Two posts join a sewing box's base to its carrying grip; 20,000 a year. Heights are from the base's lower edge, on the post's centreline.

The base's side is flat and 60 mm high. Two steel sleeves, 4 mm across, stand 9 mm out of it at heights 15 and 45 mm. Each takes a screw with a head 5.6 mm across and 2.4 mm high, which must clamp the post before it meets the sleeve's end.

Above the base, trays of the same width slide in past the post, and may sway 2.7 mm toward it. Swinging links come within 18 mm of the centreline. The grip's axis is at 264 mm. It ends in a round tenon, 11.9 mm across and 7.5 mm long, crossed by a steel pin 2.5 mm thick and 24 mm long, 3.5 mm from the tenon's shoulder. The tenon must not show outside.

The grip lifts with 75 N a post. A knock adds 25 N sideways, toward the links.

The post must stand off the trays yet sit firmly on the base. So it is a beech strip 10 mm thick with a pad, 55 x 20 x 3 mm, on its lower end. The pad bears on the base, and above it the trays have 3 mm for their 2.7 mm of sway. The inner edges are rounded to 2 mm to steer a tray in.

The pin's length gives the width, 24 mm, which also stays clear of the links. The screw heads sit in counterbores 7 mm across and 3.9 mm deep. Their floors lie 9.1 mm from the base, just beyond the 9 mm sleeves, so the screws squeeze the wood first.

The socket is 12 mm across and 8 mm deep, which leaves 2 mm outside it. The post ends at 277 mm, with 7 mm of wood over the socket; 75 N shears that at under 1 N/mm². The pin hole is 2.4 mm, for a press fit. The post is shaped and drilled for its screws from outside, then turned over for pad and socket. The pin hole is drilled from one edge.

CAD program (CadQuery, mm):

```python
"""Upright. It lies along x on its pad."""

import math

import cadquery as cq

TIER = 60
WALL = 9
LINK_T = 9
ARCH_R, CORNER_R, EDGE_R = 15, 2, 1  # ends and edges of links and uprights
SLEEVE_L = 15
WASHER_T = 0.5
SIDE_PLAY = 0.4  # of the swinging links on their own 15 mm sleeves; the post's counterbores are as deep as theirs
CBORE_D, CBORE_DEPTH = 7, WALL + WASHER_T + LINK_T + SIDE_PLAY - SLEEVE_L
UPRIGHT_L, UPRIGHT_W, UPRIGHT_T = 277, 24, 13  # thickness over the pad
LEAD_IN_R = 2  # the uprights' inner edges steer a closing tray in
HANDLE_SCREW_Z = (15, 45)
HANDLE_HOLE = 4.3  # with room for the paint
PAD_L, PAD_W, PAD_T = 55, 20, 3  # a pad bears on the base and keeps the upright clear of the trays' sway
GRIP_Z = 264
SOCKET_D = 12
SOCKET_DEPTH = 8
GRIP_PIN_HOLE = 2.4
GRIP_PIN_INSET = 3.5


def arched(length, width, thickness):
    """A strip from x = 0 to an arched end."""
    shoulder = length - ARCH_R + math.sqrt(ARCH_R**2 - (width / 2) ** 2)
    return (
        cq.Workplane("XY")
        .moveTo(0, -width / 2)
        .lineTo(shoulder, -width / 2)
        .threePointArc((length, 0), (shoulder, width / 2))
        .lineTo(0, width / 2)
        .close()
        .extrude(thickness)
        .edges("|Z")
        .edges(">X")
        .fillet(CORNER_R)
    )


upright = (
    arched(UPRIGHT_L, UPRIGHT_W, UPRIGHT_T - PAD_T)
    .translate((0, 0, PAD_T))
    .edges(">Z")
    .fillet(EDGE_R)
    .edges("<Z")
    .fillet(LEAD_IN_R)
)
pad = cq.Workplane("XY").center(TIER / 2, 0).rect(PAD_L, PAD_W).extrude(PAD_T)
socket = (
    cq.Workplane("XY", origin=(GRIP_Z, 0, PAD_T))
    .circle(SOCKET_D / 2)
    .extrude(SOCKET_DEPTH)
)
grip_pin = (
    cq.Workplane("XZ")
    .center(GRIP_Z, PAD_T + GRIP_PIN_INSET)
    .circle(GRIP_PIN_HOLE / 2)
    .extrude(UPRIGHT_W, both=True)
)

result = (
    upright.union(pad)
    .cut(socket)
    .copyWorkplane(cq.Workplane("XY", origin=(0, 0, UPRIGHT_T)))
    .pushPoints([(x, 0) for x in HANDLE_SCREW_Z])
    .cboreHole(HANDLE_HOLE, CBORE_D, CBORE_DEPTH)
    .cut(grip_pin)
)
```
